Design the vessel that holds a 1.8 L dust bag in a robot's docking station while a motor below sucks air out of it at up to 20 kPa under ambient. Taking the dust inlet's axis at the level of the mounting bosses as datum (x right, y back), the vessel stands on bosses for 2.9 mm screws at -8/-45, 108/-45 and 48/11, the motor's 38 mm air opening lies at 84/-10, and a riser tube of 28 mm outside and 24 mm inside must stand airtight on the inlet. It passes up through an opening in the shell from x -26.9 to 126.4 and y -64.4 to 28.4, with 10.4 mm corners, and is closed within 200 mm of height by a loose lid whose lip enters its mouth; 30,000 are made yearly, and mains wiring is near. Foam seals the 2 mm gap under the vessel's floor round both air ways, and the lid on its rim. A foam filter, 48 mm across and 6 mm thick, lies on the floor over the motor's opening.

Suction sets the wall. The longest side spans 146.5 mm inside; as a strip built in at its corners it sees 0.02 x 146.5² / (2 x 3²) = 24 MPa with a 3 mm wall. At 2 mm it would be about 55 MPa, more than ABS stands. By the same strip the wall bows in by up to 5 mm. The bag gives way to that, and the lid's lip props the rim.

It is moulded in flame-retardant ABS on one deep core, 152.5 x 92 mm outside at the rim and 192.5 mm high, with 0.5 degree of draft so that it comes off.

A spigot 20 mm tall fits inside the riser and gives it a long bonded joint. Over the motor is a 36 mm opening with three 2 mm bars. Ribs 6 mm high and the motor's filter hold the bag off the floor, so air reaches the opening from all round it.

The part in build123d (millimetres):

```python
"""Bag box, drawn where it stands in the station: the brief's datum is at x 50, y 205, z 124."""

from math import cos, radians, sin
from build123d import *

ADD = Mode.ADD
CUT = Mode.SUBTRACT
DRAFT = 1
DEEP_DRAFT = 0.5
STATION_WALL = 2.5
CLEAR = 3.2
GLUE = 0.06
CASTER_Y = -114
TRAIL = 6
CASTER_R = 12
DUST_X, DUST_Z, DUST_FACE, DUCT_D = 50, 62, 148, 24
PITCH = 3
DOCKED_Y = 5
LIFTED = CASTER_R * (1 - cos(radians(PITCH))) + (TRAIL - CASTER_Y) * sin(radians(PITCH))
ROBOT = Pos(0, DOCKED_Y, LIFTED) * Rot(PITCH, 0, 0)
ROOF_UNDER = 119.5
ROOF = ROOF_UNDER + STATION_WALL
BAG_BOX = (23.5, 176, 141, 233)
BAG_TOP = 317.5
BAG_SCREWS, BAG_FOOT = [(42, 160), (158, 160), (98, 216)], ROOF + 2
BAG_WALL, BAG_RIM = 3, BAG_TOP - 1  # bears 20 kPa
BAG_FLOOR = BAG_FOOT + BAG_WALL
RISER_D = 28
RISER_WALL = 2
RISER_Y = 205
EMPTY_MOTOR = (134, 195)


def spot(x, y, z):
    """Where a point of the docked robot lies."""
    return list((ROBOT * Pos(x, y, z)).position)


def facing(x, z, y):
    """x and height, in the station, of a port in the robot's back."""
    return x, spot(x, y, z)[2]


DUST_PORT = facing(DUST_X, DUST_Z, DUST_FACE)


def pull(sketch, z0, z1, angle=DRAFT, mode=ADD, on=Plane.XY):
    """Extrudes a sketch from level z0 to z1; its sides lean in by the draft angle."""
    prisms = []
    for face in sketch.faces():
        prism = Solid.extrude(Pos(0, 0, z0) * face, (0, 0, z1 - z0))
        if angle:
            sides = [side for side in prism.faces() if abs(side.normal_at().Z) < 0.5]
            prism = prism.draft(sides, Plane((0, 0, z0), z_dir=(0, 0, z1 - z0)), angle)
        prisms.append(on.location * prism)
    add(prisms, mode=mode)


def blocks(spots, w, d, z0, z1, r=0, angle=DRAFT, mode=ADD, on=Plane.XY):
    """Rectangular pads or pockets, w x d at level z0, with corners of radius r."""
    with BuildSketch() as plan:
        with Locations(*spots):
            RectangleRounded(w, d, r) if r else Rectangle(w, d)
    pull(plan.sketch, z0, z1, angle, mode, on)


def block(box, z0, z1, r=0, angle=DRAFT, mode=ADD, on=Plane.XY):
    """One pad or pocket over box = (x0, x1, y0, y1)."""
    x0, x1, y0, y1 = box
    blocks([((x0 + x1) / 2, (y0 + y1) / 2)], x1 - x0, y1 - y0, z0, z1, r, angle, mode, on)


def grown(box, by):
    return box[0] - by, box[1] + by, box[2] - by, box[3] + by


def posts(spots, d, z0, z1, angle=DRAFT, mode=ADD, on=Plane.XY):
    """Round pads, d across at level z0."""
    with BuildSketch() as plan:
        with Locations(*spots):
            Circle(d / 2)
    pull(plan.sketch, z0, z1, angle, mode, on)


def holes(spots, d, z0, z1, angle=0, on=Plane.XY):
    posts(spots, d, z0, z1, angle, CUT, on)


def cup(box, top, foot, r, wall):
    """An open vessel, widest at its rim."""
    block(box, top, foot, r, DEEP_DRAFT)
    block(grown(box, -wall), top, foot + wall, r - wall, DEEP_DRAFT, CUT)


floor, inlet = BAG_FLOOR, [(DUST_PORT[0], RISER_Y)]
with BuildPart() as part:
    cup(BAG_BOX, BAG_RIM, BAG_FOOT, 10, BAG_WALL)
    posts(inlet, RISER_D - 2 * RISER_WALL - GLUE, floor, floor + 20, DEEP_DRAFT)
    holes(inlet, DUCT_D - 3.4, BAG_FOOT, floor + 20, DEEP_DRAFT)
    blocks([(x, 187) for x in (70, 84)], 1.6, 76, floor, floor + 6)
    blocks([(140, 152)], 50, 1.6, floor, floor + 6)
    with BuildSketch() as grille:
        with Locations(EMPTY_MOTOR):
            Circle(18)
            with GridLocations(9, 1, 3, 1):
                Rectangle(2, 40, mode=CUT)
    pull(grille.sketch, BAG_FOOT, floor, 0, CUT)
    holes(BAG_SCREWS, CLEAR, BAG_FOOT, floor)

result = part.part
```
